The rear of a 0.72 kg floor robot rolls on two free wheels, each under about 1.8 N at 0.2 m/s. Each turns on a plain steel pin, 2 mm across, fixed 12 mm above the floor. The pocket round it is 10.2 mm wide at the pin and leaves a radius of 13.2 mm. Dust, hair and some water reach it, nobody will ever oil it, and it should not mark the floor. The yearly need is 400,000.

The pin's height fixes the radius at 12 mm. At 0.2 m/s that means 160 rpm, and 1.8 N on a bore 2 mm wide and 9.6 mm long press with only 0.09 MPa. Plain polypropylene runs dry on steel at that load and ignores water, so no bush is needed.

The tread is 8.4 mm wide and falls by 0.4 mm from its middle to each edge. This crown is also the mould's draft, with the parting line at the crown. The hub stands 0.6 mm proud of the tread on each side, so only this small ring, 4.8 mm across, can rub on the pocket's walls, with 0.3 mm of play a side.

A middle web of 1.4 mm joins hub and rim. The bore is 2.1 mm at its tight end and opens slightly toward the other, so it leaves its core freely.

The part in CadQuery (millimetres):

```python
"""Idler."""

from math import radians, tan
import cadquery as cq

DRAFT = 0.6
LEAD_IN = 0.3
PIN_D = 2
IDLER_R = 12
IDLER_W = 9


def slope(height, angle=DRAFT):
    return height * tan(radians(angle))


def spun(profile):
    """A profile of (radius, z) revolved about z."""
    return cq.Workplane("XZ").polyline(profile).close().revolve(360, (0, 0), (0, 1))


def bore(diameter, mouth, end, draft=0):
    """A hole with a lead-in at its mouth and the diameter at its end. Press seats have no draft."""
    into = LEAD_IN if end > mouth else -LEAD_IN
    r = diameter / 2 + slope(abs(end - mouth), draft)
    return spun([(0, mouth), (r + LEAD_IN, mouth), (r, mouth + into), (diameter / 2, end), (0, end)])


def spoked(radius, half, hub, hub_half, crown):
    """Rim, middle web and hub of a wheel, drafted both ways from its middle plane."""
    side = [(0, hub_half), (hub - 0.1, hub_half), (hub, 0.7), (radius - 1.8, 0.7), (radius - 1.6, half), (radius - crown, half)]
    return spun(side + [(radius, 0)] * bool(crown) + [(r, -z) for r, z in side[::-1]])


def make_idler():
    idler = spoked(IDLER_R, IDLER_W / 2 - 0.3, 2.5, IDLER_W / 2 + 0.3, 0.4)
    return idler.cut(bore(PIN_D + 0.1, -IDLER_W / 2 - 0.3, IDLER_W / 2 + 0.3, DRAFT))


result = make_idler()
```
